- Carries the free side of a tilting camera drum, and lets its cables through.
- Datum: inner face of the drum's end disc, z = 0, outward positive. The disc is 1.5 mm thick with a 9.1 mm hole.
- Ball bearing: 7 x 14 x 5 mm, inner ring 9.2 mm outside, at z = 3.5 to 8.5. It is pressed on first, then slides into its seat in a fixed cheek.
- Cables: one of 1.4 mm and three of 0.75 mm, in a nylon liner 5 mm outside.
- The drum swings 100 degrees, slowly.
- Load: half of a 61 g drum at about 17 g on landing, some 5 N.
- One for each craft, 100 a year.

Cables must pass along the axis, so the pivot is a tube. The bearing's 7 mm bore and the liner's 5 mm leave a 1 mm wall, ample for 5 N. All diameters are turned from aluminium bar in one chucking, so journal and disc seat are in line.

A flange, 12 mm across and 1 mm thick, bears on the disc's inner face. It is bonded there and keeps the pivot from pulling out through the disc. It also rests on the anvil when the bearing is pressed on, so the laminate takes none of that force.

The collar is 9 mm across and 3.5 mm long. It fills the disc's hole with 0.05 mm all round for adhesive, and its outer end is the bearing's stop. At 9 mm it touches only the 9.2 mm inner ring.

The journal is 5 mm long, the bearing's full width, with a 0.3 mm chamfer to start the press.

The model, in build123d:

```python
"""Pivot."""

from build123d import *

LEAD_IN = 0.3
PIVOT_D = 7
PIVOT_BORE = 5
PIVOT_COLLAR = 9
PIVOT_COLLAR_L = 3.5
PIVOT_FLANGE = 12
PIVOT_FLANGE_T = 1
IDLER_W = 5


def profile(points, plane=Plane.XZ):
    """A flat outline through corners (u, v), or (u, v, radius) where a corner is rounded."""
    with BuildSketch(plane) as outline:
        with BuildLine():
            Polyline(*[p[:2] for p in points], close=True)
        make_face()
        for u, v, radius in (p for p in points if len(p) == 3):
            fillet(outline.vertices().sort_by_distance((u, v, 0))[0], radius)
    return outline.sketch


end = PIVOT_COLLAR_L + IDLER_W
with BuildPart() as pivot:
    revolve(profile([(PIVOT_BORE / 2, -PIVOT_FLANGE_T), (PIVOT_FLANGE / 2, -PIVOT_FLANGE_T), (PIVOT_FLANGE / 2, 0), (PIVOT_COLLAR / 2, 0),
                     (PIVOT_COLLAR / 2, PIVOT_COLLAR_L), (PIVOT_D / 2, PIVOT_COLLAR_L), (PIVOT_D / 2, end - LEAD_IN), (PIVOT_D / 2 - LEAD_IN, end),
                     (PIVOT_BORE / 2, end)]), Axis.Z)

result = pivot.part
```
